Under the nose of a window cleaning robot, this part carries the washing pad and guides the bumper. The datum is on the glass under the robot's middle: x forward, y sideways, z off the glass.

- Pad: x 57 to 113.5, y ±113.5, its back at z 4. Four hook tapes, 20 × 14 × 0.8 mm, hold it.
- Chassis: underside at z 12, with holes for 2.9 mm screws at (65, ±92) and (90, ±22).
- Bumper: its web slides 3 mm rearward between z 6.3 and 11.7. It has slots 12.6 × 10 mm centred at (91.5, ±22), which guide and stop it, and windows 13.5 × 11.6 mm at (67, ±92), which let it swing.
- Keep clear: 18 mm rollers at (109.5, ±108), which move back up to 4.2 mm; 14.2 mm plunger guides at (92, ±88); a screwdriver's way, 7 mm, at (78, ±91).
- Stopping load 100 N; wet; 100,000 a year.

A flat 2 mm plate from z 4 to z 6 backs the pad and leaves 0.3 mm under the sliding web. It ends 1.5 mm inside the pad's outline, so that its hard edge never stands out past the cloth.

Four posts, 9.6 mm across, reach up to the chassis through the bumper's openings. The middle two fit their slots with 0.4 mm of side play and stop the bumper after 3 mm. The outer two leave it 1 mm each way to swing. At the stop each middle post takes 50 N on about 40 mm² of wall, 1.3 MPa. A push on one roller asks more: the bumper swings about the far outer post until the near one stops it after 3.9 mm, and that post alone takes 100 × 200 / 184 = 109 N, or 2.7 MPa in shear. The web presses 2.7 mm below the end of the screw's pocket, where the wall's section modulus is 68 mm³, so it also bends the wall at 109 × 2.7 / 68 = 4.3 MPa. ABS yields at about 40 MPa, so the posts hold.

The screw heads sink into 6.4 mm pockets inside the posts, so nothing hard stands below the plate. Shallow pockets take the hook tapes flush. Bays of 16.5 mm radius clear the rollers even when they are pushed back. ABS is stiff enough, and everything releases in one straight pull.

The part in build123d (millimetres):

```python
"""Front pad plate."""

import math
from build123d import *

THIN = 2
DRAFT = 1
LEAD_IN = 0.4
CLEAR = 3.2
HEAD_ROOM = 6.4
REAR, FRONT, HALF_WIDTH = -105.5, 112.5, 105.5
REAR_R, FRONT_R = 36, 13
COVER_SCREWS = [(x, s * y) for x, y in ((-90, 39.5), (35, 38), (78, 91)) for s in (1, -1)]
ACCESS_D = 7
FLOOR_Z = 12
ROLLERS = [(109.5, 108), (109.5, -108)]
PAD_Z = 4
FRONT_PAD = (57, 113.5, 113.5)
ROLLER_BAY_R = 15
PLATE_INSET, PLATE_POST_D = 1.5, 9.6
STOP_POSTS, GUIDE_POSTS = [(65, 92), (65, -92)], [(90, 22), (90, -22)]  # of the bumper
FRONT_POSTS = STOP_POSTS + GUIDE_POSTS
HOOK_TAPE = (20, 14, 0.8)
FRONT_TAPES, REAR_TAPES = [[(x, s * y) for x, y in spots for s in (1, -1)] for spots in (((78, 103), (78, 45)), ((-89, 70), (-89, 20)))]
PLUNGERS = [(92, 88), (92, -88), (-88, 88), (-88, -88)]  # ahead of the tracks and behind them, on their centre lines
GUIDE_D = 14.2
UP = (Align.CENTER, Align.CENTER, Align.MIN)
CUT = Mode.SUBTRACT


def tan(degrees):
    return math.tan(math.radians(degrees))


def peg(spots, d, z0, z1, mode=Mode.ADD, draft=DRAFT):
    """Round bosses or cored holes, d across at z0 and narrowing toward z1."""
    high = abs(z1 - z0)
    with Locations(*[Location((x, y, z0), (0 if z1 > z0 else 180, 0, 0)) for x, y in spots]):
        if draft:
            Cone(d / 2, d / 2 - high * tan(draft), high, align=UP, mode=mode)
        else:
            Cylinder(d / 2, high, align=UP, mode=mode)


def bore(spots, d, z0, z1, lead_in=LEAD_IN):
    """Parallel holes from z0 to z1, with a lead-in at z0."""
    peg(spots, d, z0, z1, CUT, 0)
    if lead_in:
        peg(spots, d + 2 * lead_in, z0, z0 + math.copysign(lead_in, z1 - z0), CUT, 45)


def stand(outline, z0, z1, mode=Mode.ADD, draft=DRAFT):
    """Walls, ribs or pockets: the outline at z0, narrowing toward z1."""
    prism = extrude(outline, abs(z1 - z0), dir=(0, 0, 1), taper=draft, mode=Mode.PRIVATE)
    add((prism if z1 > z0 else prism.mirror(Plane.XY)).moved(Pos(0, 0, z0)), mode=mode)


def boxes(*limits, radius=0):
    """Rectangles, each from x0 to x1 and y0 to y1."""
    with BuildSketch(mode=Mode.PRIVATE) as sketch:
        for x0, x1, y0, y1 in limits:
            with Locations(((x0 + x1) / 2, (y0 + y1) / 2)):
                RectangleRounded(x1 - x0, y1 - y0, radius) if radius else Rectangle(x1 - x0, y1 - y0)
    return sketch.sketch


def pads(spots, long, wide, radius=0):
    """Rectangles of one size, centred on the spots."""
    return boxes(*[(x - long / 2, x + long / 2, y - wide / 2, y + wide / 2) for x, y in spots], radius=radius)


def plan(inset=0, front=FRONT, half=HALF_WIDTH, front_r=FRONT_R):
    """The robot's outline on the glass: round behind, nearly square in front."""
    with BuildSketch(mode=Mode.PRIVATE) as sketch:
        add(boxes((REAR + inset, front - inset, inset - half, half - inset)))
        fillet(sketch.vertices().group_by(Axis.X)[0], REAR_R - inset)
        fillet(sketch.vertices().group_by(Axis.X)[-1], front_r - inset)
    return sketch.sketch


def pad_outline(pad, inset=0):
    x0, x1, half = pad
    with BuildSketch(mode=Mode.PRIVATE) as sketch:
        add(plan(inset, FRONT_PAD[1], half))
        add(boxes((x0 + inset, x1 - inset, -2 * half, 2 * half)), mode=Mode.INTERSECT)
        with Locations(*ROLLERS):
            Circle(ROLLER_BAY_R + inset, mode=CUT)
        with Locations(*PLUNGERS):
            Circle(GUIDE_D / 2 + 0.2, mode=CUT)
    return sketch.sketch


limits = FRONT_PAD
posts = FRONT_POSTS
tapes = FRONT_TAPES
ribs = ()

with BuildPart() as plate:
    stand(pad_outline(limits, PLATE_INSET), PAD_Z, PAD_Z + THIN, draft=0)
    peg(posts, PLATE_POST_D, PAD_Z + THIN, FLOOR_Z)
    if ribs:
        stand(boxes(*ribs), PAD_Z + THIN, FLOOR_Z)
    peg(posts, HEAD_ROOM, PAD_Z, FLOOR_Z - THIN, CUT)
    bore(posts, CLEAR, FLOOR_Z - THIN, FLOOR_Z, 0)
    stand(pads(tapes, HOOK_TAPE[0] + 0.4, HOOK_TAPE[1] + 0.4), PAD_Z, PAD_Z + HOOK_TAPE[2], CUT)  # the hook tape lies flush
    bore(COVER_SCREWS, ACCESS_D, PAD_Z, PAD_Z + THIN, 0)  # the cover comes off with only the pads pulled away

result = plate.part
```
